- Closes the service opening in the front of a robot's round base. A technician takes it off to reach fuses and a scanner.
- Datum: the base's upright axis and the floor; the front is -y.
- Surrounding shell: 3 mm wall, outside radius 250 mm up to 252 mm high, then sloping in to 243 mm at 295 mm.
- Opening: 176 mm wide, from 111.5 to 295.5 mm high, with corner radii of 8.5 mm at the foot and 2.5 mm at the top. Along the foot, and up the sides to 263 mm high, a ledge lies 3.2 mm behind the shell's outer face. It has two pockets at the foot, 30 mm wide, 45 mm either side of centre.
- Two M4 threaded inserts face forward at x = ±76.5, y = -222, 287 mm high. Their screws are to be hidden by push-in caps, 8.8 mm across at the inner end and widening outward by 2 degrees a side.
- Feet and luggage knock against it; the ledge backs it.
- It must match the shell's surface. The mould opens straight, along y.
- 2,000 a year.

Since it must continue the shell's surface, the hatch is a 3 mm piece of the same drum, crease included. It's moulded in ABS and pulled straight forward. At 175 mm wide it leaves a 0.5 mm seam at the sides and top.

Only the top is screwed. At the foot, two tabs, 24 mm wide and 2.5 mm thick, reach 5 mm below the edge and hook behind the shell's wall. The hatch is tipped in at the foot and then closed. The foot has a wider gap of 1.5 mm, which gives it room to tip.

The tabs end at 115 mm high, so each joins the wall over a height of only 2 mm. If they went up to 120 mm, the hatch would be 5.8 mm thick over a height of 7 mm, nearly twice its wall, and its face would show a sink mark. A 2 mm root is thinner than the wall and sets before it, so it draws little from the face.

The screw seats lie about 10 mm behind the curved face, so two bosses reach back to them. Each has an 8.6 mm well with a 3 mm floor for the screw head, and the cap presses into its mouth. Bosses and wells are drafted 2 degrees for the pull. The mould is fed at the end of a tab, so the gate mark is hidden behind the wall.

The model, in FreeCAD:

```python
"""Hatch."""

import math
import FreeCAD as App
import Part
from FreeCAD import Vector

CLEAR = {3: 3.4, 4: 4.5, 5: 5.5, 6: 6.6}  # clearance hole for each metric screw


def pair(x, y):
    return [(x, y), (-x, y)]


DRUM_R = 250
DRUM_WALL = 3
CREASE_Z = 252
DRUM_TOP = 300.5
SHOULDER_R = 242.5
HATCH_W = 175
HATCH_Z = (113, 295)
HATCH_SCREW = (76.5, 287)
HATCH_SEAT_Y = -222
HATCH_TAB_X, HATCH_TAB_W, HATCH_TAB_Z = 45, 24, (108, 115)  # the hatch tips out on two tabs; they join its wall over only 2 mm, to spare its face a sink mark


def block(x0, x1, y0, y1, z0, z1):
    return Part.makeBox(x1 - x0, y1 - y0, z1 - z0, Vector(x0, y0, z0))


def stub(at, way, d, length, draft=0):
    """A boss or hole from at along way, which widens by draft."""
    far = d / 2 + length * math.tan(math.radians(draft))
    if draft:
        return Part.makeCone(d / 2, far, length, at, way)
    return Part.makeCylinder(d / 2, length, at, way)


def screw_well(seat, way, reach=16):
    """A boss whose end lies on the shell's threaded insert, and the well and hole for its M4 screw."""
    floor = seat + way * 3
    return stub(seat, way, 14, reach, 2), [stub(floor, way, 8.6, 30, 2), stub(seat, way, CLEAR[4], 4)]


def drum(inset=0):
    """The shell's outer shape as a solid, its radius less by inset."""
    side = Part.makeCylinder(DRUM_R - inset, CREASE_Z - 30, Vector(0, 0, 30))
    shoulder = Part.makeCone(DRUM_R - inset, SHOULDER_R - inset - 1, DRUM_TOP + 4 - CREASE_Z, Vector(0, 0, CREASE_Z))
    return side.fuse(shoulder)


def hatch_outline():
    foot, top = HATCH_Z
    outline = block(-HATCH_W / 2, HATCH_W / 2, -300, -60, foot, top)
    for z, radius in [(foot, 8), (top, 2)]:
        corners = [e for e in outline.Edges if e.BoundBox.YLength > 200 and abs(e.CenterOfMass.z - z) < 0.01]
        outline = outline.makeFillet(radius, corners)
    return outline


def hatch_tabs():
    """Where the hatch's two tabs lie, seen from the front."""
    half, (low, high) = HATCH_TAB_W / 2, HATCH_TAB_Z
    return [block(x - half, x + half, -260, -200, low, high) for x, _ in pair(HATCH_TAB_X, 0)]


def hatch_seats():
    return [(Vector(x, HATCH_SEAT_Y, z), Vector(0, -1, 0)) for x, z in pair(*HATCH_SCREW)]


hatch = drum().cut(drum(DRUM_WALL)).common(hatch_outline())
for seat, way in hatch_seats():
    boss, wells = screw_well(seat, way)
    hatch = hatch.fuse(boss.common(drum(1))).removeSplitter()
    for well in wells:
        hatch = hatch.cut(well)
for tab in hatch_tabs():  # they hook behind the shell's wall
    hook = tab.common(drum(DRUM_WALL + 0.3)).cut(drum(2 * DRUM_WALL - 0.2))
    root = tab.common(drum(1)).common(hatch_outline()).cut(drum(DRUM_WALL + 1))
    hatch = hatch.fuse(hook.fuse(root)).removeSplitter()

result = hatch
Part.show(result)
```
